- The upright of a camera cradle on the side away from the tilt motor. It joins the shelf under the camera to the beam above it and carries the free pivot.
- Datum: tilt axis; y back, z up (mm).
- Pivot: a 5 mm steel pin, bonded in, that stands 11 mm out of the outer face into a bearing.
- Beam: 28 mm wide, underside at z 46, with M2 screws from above at y ±10.5.
- Shelf: top at z -34, with M2.5 screws from below at y 2 and 14.
- All four screws lie in one plane, 2.5 mm in from the cradle's outer face.
- Load: 15 N at the bearing, about 9 mm from the middle of the upright, in a hard landing.
- Every gram is turned by the gimbal.
- 200 a year.

The screws enter the edges of the upright, so its thickness follows from them: 5 mm leaves 1.25 mm of metal on each side of an M2.5 thread, and puts the threads on the middle plane. The pin gets the same 5 mm to bond in. Its load is small, 15 N x 9 mm = 135 N mm.

The outline is 28 mm wide at the top, to match the beam. Below the pivot it narrows to a 20 mm foot from y -2 to 18, centred on the shelf's two screws. A window of 14 x 28 mm above the pivot leaves two 7 mm strips, and the beam's threads run down the middle of each. An 11 mm hole lightens the foot.

It is a flat profile, milled from 6061 plate in one outline, faced, and then tapped on its edges in a jig.

CAD program (FreeCAD, mm):

```python
"""Idle side."""

import FreeCAD as App
import Part
from FreeCAD import Vector
from math import sin, tan

X = Vector(1, 0, 0)
Z = Vector(0, 0, 1)
SIDES = (1, -1)
PITCH = {2: 0.4, 2.5: 0.45, 3: 0.5, 4: 0.7}
LEAD_IN = 0.3
BEARING_685 = (5, 11, 5, 6.9)
CRADLE_LEFT = -92
SIDE_T = 5
CRADLE_W = 28
SHELF_Z = -34
BEAM_Z = 46
BEAM_SCREW_Y, SHELF_SCREW_Y = 10.5, (2, 14)


def outline(x, points):
    """A face at x through (y, z) corners; a third number rounds that corner."""
    corners, ends, arcs = [Vector(x, p[0], p[1]) for p in points], [], []
    for k, (corner, point) in enumerate(zip(corners, points)):
        if len(point) > 2:
            r = point[2]
            back = (corners[k - 1] - corner).normalize()
            on = (corners[(k + 1) % len(corners)] - corner).normalize()
            half = back.getAngle(on) / 2
            cut = r / tan(half)
            start, end = corner + back * cut, corner + on * cut
            middle = corner + (back + on).normalize() * (r / sin(half) - r)
            ends.append((start, end))
            arcs.append(Part.Arc(start, middle, end).toShape())
        else:
            ends.append((corner, corner))
            arcs.append(None)
    edges = []
    for arc, (_, start), (end, _) in zip(arcs, ends, ends[1:] + ends[:1]):
        if arc:
            edges.append(arc)
        edges.append(Part.LineSegment(start, end).toShape())
    return Part.Face(Part.Wire(edges))


def halved(points):
    """The right half of an outline, and its mirror image."""
    return points + [(-u, *rest) for u, *rest in points[::-1]]


def hole(part, at, along, d, depth):
    return part.cut(Part.makeCylinder(d / 2, depth, at, along))


def seat(part, at, along, d, depth):
    """A fitting bore with its lead-in."""
    part = hole(part, at, along, d, depth)
    return part.cut(Part.makeCone(d / 2 + LEAD_IN, d / 2 - LEAD_IN, 2 * LEAD_IN, at, along))


def tapped(part, at, along, m, depth):
    """A blind thread, drilled two pitches deeper."""
    part = hole(part, at, along, m, depth)
    return hole(part, at, along, m - PITCH[m], depth + 2 * PITCH[m])


def cradle_side(x):
    w = CRADLE_W / 2
    part = outline(x, [(-w, BEAM_Z), (-w, -10, 8), (-2, SHELF_Z + 6, 6), (-2, SHELF_Z), (18, SHELF_Z), (18, SHELF_Z + 8, 6), (w, -12, 8), (w, BEAM_Z)]).extrude(X * SIDE_T)
    part = part.cut(outline(x, halved([(7, 12, 4), (7, BEAM_Z - 6, 4)])).extrude(X * SIDE_T))
    part = hole(part, Vector(x, 4, -19), X, 11, SIDE_T)
    for s in SIDES:
        part = tapped(part, Vector(x + SIDE_T / 2, s * BEAM_SCREW_Y, BEAM_Z), -Z, 2, 7)
    for y in SHELF_SCREW_Y:
        part = tapped(part, Vector(x + SIDE_T / 2, y, SHELF_Z), Z, 2.5, 6)
    return part


side = cradle_side(CRADLE_LEFT)
side = seat(side, Vector(CRADLE_LEFT, 0, 0), X, BEARING_685[0], SIDE_T)

result = side
Part.show(result)
```
